- Carries half of a drone's wing above its fuselage; two are used, 172 mm apart.
- Datum: fuselage axis for heights, mid-plane of the front frame for lengths aft.
- Frames: it fits between faces at 4 and 190 mm. M4 screws come through each frame at heights 82 and 100.
- Wing: stands on two feet at height 176, with M5 screws from above at 51 and 205 mm aft.
- Fuselage skin: crosses at height 115. Above it a slim fairing, 18 mm wide outside, must cover the part.
- Fuel tank: its flat roof lies at height 74 and bears against this part. Two 20 mm straps, centred at 62 and 132 mm aft, must loop round something here to hold it up.
- Loads: 530 N upward at 3 g; 380 N either way when the wing rolls.
- Needed: 200 a year.

All the interfaces lie in one upright plane, so a single flat plate does the job: 10 mm 6061, laser-cut, then tapped in its edges. Ten millimetres gives an M5 thread enough metal on both sides and still fits inside an 18 mm fairing.

Below the skin the plate fills the space between the frames. Above it, a mast runs from 23 to 219 mm. Its rear end steps over the rear frame, because the rear wing screw stands 15 mm behind that frame's front face.

Two windows lighten it. The thinnest level still has 400 mm² in three posts, so 530 N makes 1.3 MPa. The windows stop 12 mm above the lower edge, which leaves a bar for the tank straps, and both straps fall within them. The M5 threads are 12 mm deep, the M4 threads 10 mm.

CAD program (CadQuery, mm):

```python
"""Pylon plate."""

import cadquery as cq

PITCH = {3: 0.5, 4: 0.7, 5: 0.8, 6: 1, 8: 1.25}  # ISO coarse threads
WING_FOOT_Z = 402
FRONT_BOLT = (51, 442)
PYLON_BOLT = (205, 417)
PYLON_T = 10
PYLON_PLATE_Z = 74
PYLON_SCREW_Z = (82, 100)
BODY_Z = 226  # the fuselage axis; this and the wing's heights are from the ground
FRAME_T = 8
FRAME_Y = (0, 194)
TO_PORT, TO_STARBOARD = (1, 0, 0), (-1, 0, 0)


def tapped(body, plane, points, d, depth):
    """Blind tapped holes: the drill goes three pitches deeper than the thread."""
    return (
        body.copyWorkplane(cq.Workplane(plane))
        .pushPoints(points)
        .hole(d, depth)
        .pushPoints(points)
        .hole(d - PITCH[d], depth + 3 * PITCH[d])
    )


def pylon_plate(outline, bolts, windows):
    """A plate, drawn flat from the brief's datum: lengths aft (y in the names) run along x, heights (z) along y. Tapped from above for the wing screws."""
    plate = cq.Workplane("XY").polyline(outline).close().extrude(PYLON_T / 2, both=True)
    for (y0, y1), (z0, z1) in windows:
        window = cq.Workplane("XY").box(y1 - y0, z1 - z0, PYLON_T).edges("|Z").fillet(10)
        plate = plate.cut(window.translate(((y0 + y1) / 2, (z0 + z1) / 2, 0)))
    top = cq.Plane(origin=(0, max(z for _, z in outline), 0), xDir=(1, 0, 0), normal=(0, 1, 0))
    return tapped(plate, top, [(y, 0) for y, _ in bolts], 5, 12)


PYLON_PLATE_Y, PYLON_MAST_Y, STRAP_BAR = (FRAME_Y[0] + FRAME_T / 2, FRAME_Y[1] - FRAME_T / 2), (23, 219), 12


def make_pylon_plate():
    (first, last), (lead, trail), top, bar = PYLON_PLATE_Y, PYLON_MAST_Y, WING_FOOT_Z - BODY_Z, PYLON_PLATE_Z + STRAP_BAR
    plate = pylon_plate(
        [(first, PYLON_PLATE_Z), (last, PYLON_PLATE_Z), (last, 118), (trail, 140), (trail, top), (lead, top), (lead, 108), (first, 108)],
        (FRONT_BOLT, PYLON_BOLT),
        [((38, 93), (bar, 157)), ((103, 175), (bar, 162))],
    )
    for y, way in zip(PYLON_PLATE_Y, (TO_STARBOARD, TO_PORT)):
        end = cq.Plane(origin=(y, 0, 0), xDir=(0, 1, 0), normal=way)
        plate = tapped(plate, end, [(z, 0) for z in PYLON_SCREW_Z], 4, 10)
    return plate


result = make_pylon_plate()
```
